- Datum: shoulder axis, and the output face of the shoulder gearbox; outward is away from the turret.
- Shoulder gearbox: Ø128 spigot, M10 threads on Ø104, one Ø8 dowel 36 mm from the axis.
- Elbow gearbox: parallel axis 790 mm away, face 18 mm further out, Ø100 spigot, M10 threads on Ø76, one Ø8 dowel 24 mm from the axis. Its Ø122 case ends 8 mm short of that face.
- Under the M10 heads: steel rings 5 mm thick, Ø126 × Ø82 at the shoulder and Ø96 × Ø54 at the elbow.
- Stops: two Ø40 buffers on the turret, 131 mm from the shoulder axis and 44° apart; one on the elbow, 141 mm from the elbow axis. Their rubber ends 15 mm and 13 mm inward of the shoulder gearbox's output face, and the Ø32 heads of their steel pins stand 3 mm further out. Travel 260° and 295°.
- A Ø29 cable harness runs along the outer side.
- Peak torque 2,870 N m at the shoulder and 1,170 N m at the elbow. The shoulder drive has almost no torque to spare, so weight counts.
- Grease leaves each gearbox through this link, from a Ø8 hole in the output face: 30 mm from the shoulder axis, 18 mm from the elbow axis, each a quarter turn from the dowel.
- Job: the link from shoulder to elbow of a robot arm, 1,500 a year.

Weight and bending decide this link. A356, sand cast round a core, gives a closed box with walls near 9 mm. At the waist the box is about 111 × 89 mm: 2,870 N m / 92,000 mm³ = 31 MPa.

- Hubs are Ø196 and Ø170, to surround the two screw circles.
- Fourteen M10 hold the shoulder end: 14 × 45 kN × 0.15 × 0.052 m = 4,900 N m by friction. Ten hold the elbow end. The heads need their steel rings: bare, each would press the casting with 45 kN / 106 mm² = 425 MPa, far over its yield. The rings bring that down to about 110 MPa.
- The inner face has an 18 mm deep recess that takes the end of the elbow gearbox's case.
- The harness lies in an open channel outside the box, under a flat cover.
- The core stands on three Ø45 openings, which are bored to Ø50 and plugged afterwards.
- One lug works between both shoulder buffers. A curved lug at the elbow stops its buffer at either end.

The part in build123d (millimetres):

```python
"""Lower arm. x runs from the shoulder axis to the elbow; outward is -Y, and the shoulder gearbox's output face lies at y = -120."""

import functools
import math
from collections import namedtuple
from build123d import *

Flat = namedtuple("Flat", "name way level rise beyond", defaults=(None,))
Pocket = namedtuple("Pocket", "name way level corners rise island", defaults=(None,))
Bore = namedtuple("Bore", "name way level spot d depth rise fit", defaults=(0, False))
Holes = namedtuple("Holes", "name way level spots d depth kind sink pitch", defaults=("drill", None, None))
Saddle = namedtuple("Saddle", "name way level start end half radius rise")
Groove = namedtuple("Groove", "name way level corners width")
Rebate = namedtuple("Rebate", "name way level corners rise")
Gland = namedtuple("Gland", "name way level spot bore")
Reducer = namedtuple("Reducer", "od flange body pilot end output face back planets module sun planet pins")
WAYS = {"+X": (1, 0, 0), "-X": (-1, 0, 0), "+Y": (0, 1, 0), "-Y": (0, -1, 0), "+Z": (0, 0, 1), "-Z": (0, 0, -1)}


def polar(radius, *angles, about=(0, 0)):
    return [(about[0] + radius * math.cos(math.radians(a)), about[1] + radius * math.sin(math.radians(a))) for a in angles]


def bolt_circle(pcd, count, start=0, about=(0, 0), skip=()):
    return polar(pcd / 2, *(start + 360 * k / count for k in range(count) if k not in skip), about=about)


def oblong(u0, u1, v0, v1, radius=0):
    return [(u0, v0, radius), (u1, v0, radius), (u1, v1, radius), (u0, v1, radius)]


def both_sides(half):
    """An outline from its half at positive v, mirrored about v = 0."""
    return [(u, -v, *rest) for u, v, *rest in half] + list(reversed(half))


def grid(us, vs):
    return [(u, v) for u in us for v in vs]


def sized(spots, d):
    return [(u, v, d) for u, v in spots]


def inset(corners, by):
    """The outline moved inward all round."""
    points = [Vector(c[0], c[1]) for c in corners]
    hand = math.copysign(1, sum(a.cross(b).Z for a, b in zip(points, points[1:] + points[:1])))
    moved = []
    for k, here in enumerate(points):
        a, b = (here - points[k - 1]).normalized(), (points[(k + 1) % len(points)] - here).normalized()
        there = here + Vector(-a.Y - b.Y, a.X + b.X) * (hand * by / (1 + a.dot(b)))
        moved.append((there.X, there.Y, corners[k][2] and max(corners[k][2] - math.copysign(1, hand * a.cross(b).Z) * by, 0.5)))
    return moved


def arc_band(inner, outer, start, end, about=(0, 0)):
    """The outline of a sector of a ring, between two radii and two angles."""
    count = math.ceil((end - start) / 90)
    step = (end - start) / count

    def rim(r):
        corners = polar(r / math.cos(math.radians(step / 2)), *(start + step * (k + 0.5) for k in range(count)), about=about)
        return sized(polar(r, start, about=about), 0) + sized(corners, r) + sized(polar(r, end, about=about), 0)

    return rim(outer) + rim(inner)[::-1]


def port(name, way, level, spot, depth, rise):
    """Thread and spot face for a collared plug DIN 908 M10 x 1."""
    return Holes(name, way, level, [spot], 10, depth, "tap", (16, rise), 1)


def grease_way(name, level, spot):
    """The way from a reducer's output face through the hub of the lower arm, with the seat of its O-ring"""
    return Holes(name, "+Y", level - GROOVE, [spot], 8, 12, sink=(14.2, GROOVE))


def zero_mark(way, level, start, end, rise):
    """A mastering slot. At a joint's zero a gauge blade lies in the slots of both its links"""
    (u0, v0), (u1, v1), half = start, end, MARK_WIDTH / 2
    return Pocket("zero mark", way, level, oblong(u0 - half, u1 + half, v0 - half, v1 + half, half), rise)


LOWER_ARM = 790
TRAVEL = {"J1": (-185, 185), "J2": (-100, 160), "J3": (-90, 205), "J4": (-200, 200), "J5": (-180, 180), "J6": (-450, 450)}
AXIS = (0, 0)
ARM_TOP = (LOWER_ARM, 0)
PITCH = {3: 0.5, 4: 0.7, 5: 0.8, 6: 1, 8: 1.25, 10: 1.5, 12: 1.75, 16: 2, 20: 2.5}
CLEAR = {3: 3.4, 4: 4.5, 5: 5.5, 6: 6.6, 8: 9, 10: 11, 12: 13.5, 16: 18}
LEAD_IN = 0.6
STOCK = 3
DRAFT = 2.5
MARK_WIDTH = 4
CORD = 2
GROOVE = 1.6
J2_REDUCER = Reducer(od=204, flange=20, body=152, pilot=18, end=42, output=128, face=50, back=-14, planets=-25, module=1, sun=17, planet=59, pins=40)
J3_REDUCER = Reducer(od=165, flange=18, body=122, pilot=12, end=52, output=100, face=60, back=8, planets=-1, module=0.8, sun=17, planet=55, pins=40)
BUFFER_D = 40
J2_SEAT = -70
LUG_Y = -91
ARM_INNER, ARM_OUTER, ARM_WAIST, ARM_DRAFT, ARM_WALL = -115, -238, 58, 3, 9
LOWER_HUB, UPPER_HUB, LOWER_CAP_Y, UPPER_CAP_Y, CHANNEL_FLOOR = 98, 85, -188, -210, -204
ARM_SLOPE = [(-120, -192, 0), (-30, -192, 300), (256, ARM_OUTER - STOCK, 300), (716, ARM_OUTER - STOCK, 30), (784, UPPER_CAP_Y - 2, 80), (900, UPPER_CAP_Y - 2, 0), (900, -60, 0), (-120, -60, 0)]
J2_OUTPUT_Y = J2_SEAT - J2_REDUCER.face
J3_SEAT = -78
J3_OUTPUT_Y = J3_SEAT - J3_REDUCER.face
LOWER_FLOOR, UPPER_FLOOR = J2_OUTPUT_Y - 24, J3_OUTPUT_Y - 24
LOWER_CAP, UPPER_CAP = (156, 12), (116, 10)
LOWER_RING = (126, 82)
UPPER_RING = (96, 54)
J3_BUFFER = (93, 106)
J3_BUFFER_ANGLE, J3_BUFFER_HALF = math.degrees(math.atan2(*J3_BUFFER)), math.degrees(math.asin(BUFFER_D / 2 / math.hypot(*J3_BUFFER)))
J3_LUG = arc_band(125, 148, TRAVEL["J3"][1] - J3_BUFFER_ANGLE + J3_BUFFER_HALF, 360 + TRAVEL["J3"][0] - J3_BUFFER_ANGLE - J3_BUFFER_HALF, ARM_TOP)
J2_OUTPUT_PIN = Holes("J2 carrier dowel", "+Y", J2_OUTPUT_Y, [(36, 0)], 8, 10, "ream")
J3_OUTPUT_PIN = Holes("J3 carrier dowel", "+Y", J3_OUTPUT_Y, [(LOWER_ARM + 24, 0)], 8, 10, "ream")
ARM_EARTH_TAP = Holes("earth screw", "-Y", CHANNEL_FLOOR + 1, [(174, 22)], 5, 10, "tap", (28, 2))
CORE_WINDOWS, CORE_WINDOW_D = (210, 410, 610), 50
J2_OUTPUT_HOLES = Holes("J2 carrier screws", "-Y", LOWER_FLOOR, bolt_circle(104, 16, 90, skip=(0, 8)), CLEAR[10], 26)
J3_OUTPUT_HOLES = Holes("J3 carrier screws", "-Y", UPPER_FLOOR, bolt_circle(76, 12, 0, ARM_TOP, skip=(0, 6)), CLEAR[10], 26)
LOWER_CAP_TAPS = Holes("lower cap screws", "-Y", LOWER_FLOOR, bolt_circle(104, 2, 90), 8, 15, "tap")
UPPER_CAP_TAPS = Holes("upper cap screws", "-Y", UPPER_FLOOR, bolt_circle(76, 2, 0, ARM_TOP), 6, 16, "tap")
CABLE_COVER_TAPS = Holes("cable cover screws", "-Y", ARM_OUTER, grid((272, 695), (-37, 37)), 8, 16, "tap")
ARM_PAD_TAPS = Holes("equipment threads", "-Y", ARM_OUTER, grid((293, 670), (-37, 37)), 8, 16, "tap")
J2_GREASE_WAY, J3_GREASE_WAY = grease_way("J2 grease way", J2_OUTPUT_Y, (0, 30)), grease_way("J3 grease way", J3_OUTPUT_Y, (LOWER_ARM, 18))
ARM_PLUGS = [port("J2 grease outlet", "-Y", LOWER_FLOOR + 1, *J2_GREASE_WAY.spots, 10, 1), port("J3 grease outlet", "-Y", UPPER_FLOOR + 1, *J3_GREASE_WAY.spots, 10, 1)]
ARM_CUTS = [  # registers, core plugs and carrier screws
    Pocket("gate face", "+Y", ARM_INNER - 44, oblong(-LOWER_HUB - 26, 2 - LOWER_HUB, -40, 40, 11), 44),
    Bore("J2 hub face", "+Y", ARM_INNER, AXIS, 180, 0, STOCK),
    Bore("J2 carrier register", "+Y", ARM_INNER, AXIS, J2_REDUCER.output, ARM_INNER - J2_OUTPUT_Y, fit=True),
    Bore("J3 case clearance", "+Y", ARM_INNER, ARM_TOP, J3_REDUCER.body + 6, 18),
    Bore("J3 carrier register", "+Y", ARM_INNER - 18, ARM_TOP, J3_REDUCER.output, ARM_INNER - 18 - J3_OUTPUT_Y, fit=True),
    *(Bore("core plug seat", "+Y", ARM_INNER, (x, 0), CORE_WINDOW_D, ARM_WALL + 1, fit=True) for x in CORE_WINDOWS),
    zero_mark("+Y", LUG_Y - 3, (106, 0), (140, 0), 3), zero_mark("+Y", ARM_INNER - 3, (LOWER_ARM + 62, 0), (LOWER_ARM + UPPER_HUB + 1, 0), 3),
    J2_OUTPUT_PIN, J3_OUTPUT_PIN, J2_GREASE_WAY, J3_GREASE_WAY,
    Pocket("cable cover face", "-Y", ARM_OUTER, oblong(220, 740, -96, 96, 11), STOCK),
    Bore("lower cap seat", "-Y", LOWER_CAP_Y, AXIS, LOWER_CAP[0] + 0.5, LOWER_CAP[1], 24),
    Bore("J2 screw face", "-Y", LOWER_FLOOR, AXIS, LOWER_RING[0] + 2, 0, 34),
    Bore("upper cap seat", "-Y", UPPER_CAP_Y, ARM_TOP, UPPER_CAP[0] + 0.5, UPPER_CAP[1], 30),
    Bore("J3 screw face", "-Y", UPPER_FLOOR, ARM_TOP, UPPER_RING[0] + 2, 0, 50),
    J2_OUTPUT_HOLES, J3_OUTPUT_HOLES, LOWER_CAP_TAPS, UPPER_CAP_TAPS, CABLE_COVER_TAPS, ARM_PAD_TAPS, ARM_EARTH_TAP, *ARM_PLUGS,
]


def point(way, level, spot=AXIS):
    coordinates = list(spot[:2])
    coordinates.insert("XYZ".index(way[1]), level)
    return Vector(*coordinates)


def seat(way, level, spot=AXIS):
    """A place on a face, its z pointing out of the face."""
    return Plane(point(way, level, spot), x_dir=(0, 1, 0) if way[1] == "X" else (1, 0, 0), z_dir=WAYS[way]).location


def seats(holes, lift=0):
    return [seat(holes.way, holes.level, spot) * Pos(0, 0, lift) for spot in holes.spots]


def blend(before, corner, after, radius):
    """Start, middle and end of the arc that rounds a corner."""
    a, b = (before - corner).normalized(), (after - corner).normalized()
    half = math.radians(a.get_angle(b)) / 2
    leg = radius / math.tan(half)
    return corner + a * leg, corner + (a + b).normalized() * (radius / math.sin(half) - radius), corner + b * leg


def joined(arcs):
    """A face inside arcs (three points) and sharp corners (one point), joined by straight lines."""
    edges = []
    for arc, following in zip(arcs, arcs[1:] + arcs[:1]):
        if len(arc) == 3:
            edges.append(Edge.make_three_point_arc(*arc))
        if (following[0] - arc[-1]).length > 1e-6:
            edges.append(Edge.make_line(arc[-1], following[0]))
    return Face(Wire(edges))


def outline(corners, way="+Z", level=0):
    """A sketch through corners (u, v, radius), facing the given way."""
    points = [point(way, level, c) for c in corners]
    face = joined([blend(points[k - 1], p, points[(k + 1) % len(points)], c[2]) if c[2:] and c[2] else (p,) for k, (p, c) in enumerate(zip(points, corners))])
    return face if face.normal_at().dot(Vector(WAYS[way])) > 0 else outline(corners[::-1], way, level)


def wrapped(circles, way, level):
    """A sketch that runs anticlockwise round circles (u, v, radius); a negative radius is a hollow."""
    normals = []
    for (u0, v0, r0), (u1, v1, r1) in zip(circles, circles[1:] + circles[:1]):
        normals.append(math.degrees(math.atan2(v1 - v0, u1 - u0) - math.acos((r0 - r1) / math.hypot(u1 - u0, v1 - v0))))
    arcs = []
    for k, (u, v, r) in enumerate(circles):
        sweep_angle = (normals[k] - normals[k - 1]) % 360 - (360 if r < 0 else 0)
        arcs.append([point(way, level, p) for p in polar(r, *(normals[k - 1] + sweep_angle * t for t in (0, 0.5, 1)), about=(u, v))])
    face = joined(arcs)
    return face if face.normal_at().dot(Vector(WAYS[way])) > 0 else joined([arc[::-1] for arc in arcs[::-1]])


def drafted(sketch, height, edge=0, draft=DRAFT):
    """A boss that rises from a sketch with draft, its far edge rounded."""
    with BuildPart(mode=Mode.PRIVATE) as boss:
        extrude(sketch, height, taper=draft)
        if edge:
            fillet(boss.faces().sort_by(Axis((0, 0, 0), sketch.normal_at()))[-1].edges(), edge)
    return boss.part


def section(profile):
    """Half the section of a round piece, from points (diameter, z) or (diameter, z, chamfer)."""
    points = [Vector(p[0] / 2, 0, p[1]) for p in profile]
    corners = []
    for k, here in enumerate(points):
        neighbours = (points[k - 1], points[(k + 1) % len(points)])
        corners += [(here + (n - here).normalized() * profile[k][2],) for n in neighbours] if profile[k][2:] else [(here,)]
    return joined(corners)


def spun(profile, place=Location()):
    return Solid.revolve(section(profile), 360, Axis.Z).moved(place)


def drill_size(holes):
    """Diameter and depth of the drill that opens a hole."""
    if holes.kind == "tap":
        pitch = holes.pitch or PITCH[holes.d]
        return round(holes.d - pitch + 0.01, 1), holes.depth + 3 * pitch
    return (round(holes.d - 0.2, 1), holes.depth + 1) if holes.kind == "ream" else (holes.d, holes.depth)


def cutters(cut):
    """What a machined feature takes away."""
    if isinstance(cut, Flat):
        return [Solid.extrude(outline(oblong(-1000, 1000, cut.beyond or -1000, 1000), cut.way, cut.level), Vector(WAYS[cut.way]) * (cut.rise + 1))]
    if isinstance(cut, Pocket):
        room = Solid.extrude(outline(cut.corners, cut.way, cut.level), Vector(WAYS[cut.way]) * (cut.rise + 1))
        return [room - Solid.extrude(outline(cut.island, cut.way, cut.level), Vector(WAYS[cut.way]) * (cut.rise + 1)) if cut.island else room]
    if isinstance(cut, Groove):
        return cutters(Pocket(cut.name, cut.way, cut.level, inset(cut.corners, -5), cut.width - 1, cut.corners))
    if isinstance(cut, Rebate):
        return cutters(Pocket(*cut))
    if isinstance(cut, Gland):
        return [spun(groove(cut.bore, 0, -1), seat(cut.way, cut.level, cut.spot))]
    if isinstance(cut, Saddle):
        mouth = cut.level + WAYS[cut.way][1] * (cut.rise + cut.radius)
        return [Solid.extrude(outline(oblong(cut.level, mouth, -cut.half, cut.half, cut.radius), "+X", cut.start - 1), (cut.end - cut.start + 2, 0, 0))]
    if isinstance(cut, Bore):
        mouth = [(cut.d, -LEAD_IN), (cut.d + 2 * LEAD_IN, 0), (0, 0)] if cut.fit else [(cut.d, cut.rise + 1), (0, cut.rise + 1)]
        return [spun([(0, -cut.depth), (cut.d, -cut.depth), *mouth], seat(cut.way, cut.level, cut.spot))]
    if not cut.depth:
        return [Solid.make_cylinder(cut.sink[0] / 2, cut.sink[1] + 1).moved(place) for place in seats(cut)]
    drill, depth = drill_size(cut)
    profile = [(0, -depth - drill / 2 * math.tan(math.radians(20))), (drill, -depth)]
    if cut.kind != "drill":
        profile += [(drill, -cut.depth), (cut.d, -cut.depth)]
    profile += [(cut.d, 0), (cut.sink[0], 0), (cut.sink[0], cut.sink[1] + 1), (0, cut.sink[1] + 1)] if cut.sink else [(cut.d, 0.5), (0, 0.5)]
    return [spun(profile, place) for place in seats(cut)]


def machine(cuts):
    """Cuts the listed faces, bores and holes into the part that is being built."""
    for cut in cuts:
        if not isinstance(cut, Holes):
            add(cutters(cut), mode=Mode.SUBTRACT, clean=False)
    if holes := [tool for cut in cuts if isinstance(cut, Holes) for tool in cutters(cut)]:
        add(holes, mode=Mode.SUBTRACT)


def border(faces):
    edges = [e for f in faces for e in f.edges()]
    return [e for e in edges if sum(e.is_same(other) for other in edges) == 1]


def crest(part, way):
    """The edges round the faces that look the given way."""
    return border(f for f in part.faces() if f.normal_at().dot(Vector(WAYS[way])) > 0.6)


@functools.cache
def lower_arm_body():
    flank = [(272, ARM_WAIST + 200, -200), (640, ARM_WAIST + 80, -80), (732, UPPER_HUB - 60, 60)]
    plan = [(0, 0, LOWER_HUB), *[(x, -z, r) for x, z, r in flank], (LOWER_ARM, 0, UPPER_HUB), *flank[::-1]]
    with BuildPart() as body:
        extrude(wrapped(plan, "-Y", ARM_INNER), 130, taper=ARM_DRAFT)
        extrude(outline(ARM_SLOPE, "+Z", -120), 240, mode=Mode.INTERSECT)
        fillet(crest(body.part, "-Y"), 7)
        # the harness lies in a channel, which opens toward the shoulder
        channel = both_sides([(20, 77, 6), (256, 25, 60), (760, 25, 6)])
        add(drafted(outline(inset(channel, -2), "+Y", ARM_OUTER - 8), CHANNEL_FLOOR - ARM_OUTER + 8, 4, ARM_DRAFT), mode=Mode.SUBTRACT)
        dish = spun([(0, 0), (LOWER_CAP[0] + 4, 0), (LOWER_CAP[0] + 74, 35), (0, 35)], seat("-Y", LOWER_CAP_Y))
        add(dish & drafted(wrapped([(0, 0, 83), (256, 0, 26)], "+Y", ARM_OUTER), 54, 0, ARM_DRAFT), mode=Mode.SUBTRACT)
        add(spun([(0, STOCK), (122, STOCK), (132, 70), (0, 70)], seat("-Y", LOWER_FLOOR)), mode=Mode.SUBTRACT)
        add(spun([(0, STOCK), (100, STOCK, 3), (108, 90), (0, 90)], seat("-Y", UPPER_FLOOR, ARM_TOP)), mode=Mode.SUBTRACT)
        # two pads on the hub, and the lugs that meet the buffers of shoulder and elbow
        for side in (-1, 1):
            add(drafted(outline(oblong(56, 90, side * 74, side * 94, 5), "-Y", ARM_INNER), 62, 2))
        add(drafted(outline(both_sides([(108, 32, 6), (138, 40, 6)]), "+Y", ARM_INNER), LUG_Y - ARM_INNER, 3))
        lug = drafted(outline(J3_LUG, "-Y", ARM_INNER), LUG_Y - ARM_INNER, 2, 1.5)
        add([lug, lug.mirror(Plane.XZ.offset(-ARM_INNER))])
        add(spun([(0, 0), (172, 0), (170, STOCK), (0, STOCK)], seat("+Y", ARM_INNER)))
    return body.part


@functools.cache
def lower_arm_cores():
    with BuildPart() as core:
        room = both_sides([(110, 71, 14), (268, ARM_WAIST - ARM_WALL, 200), (660, ARM_WAIST - ARM_WALL, 80), (712, 55, 12)])
        add(drafted(outline(room, "-Y", ARM_INNER - ARM_WALL), ARM_INNER - CHANNEL_FLOOR - 2 * ARM_WALL, 6, ARM_DRAFT))
        for x in CORE_WINDOWS:
            add(spun([(0, -ARM_WALL - 4), (CORE_WINDOW_D - 5, -ARM_WALL - 4), (CORE_WINDOW_D - 5, 0), (CORE_WINDOW_D - 10, 30), (0, 30)], seat("+Y", ARM_INNER, (x, 0))))
    return [core.part]


def groove(bore, level, way):
    """The section of a face groove for an O-ring, from its inner edge outward."""
    return [(bore - 0.7, level), (bore - 0.7, level + way * GROOVE), (bore + 2 * CORD + 0.7, level + way * GROOVE), (bore + 2 * CORD + 0.7, level)]


with BuildPart() as arm:
    add(lower_arm_body())
    add(lower_arm_cores(), mode=Mode.SUBTRACT)
    machine(ARM_CUTS)

result = arm.part
```
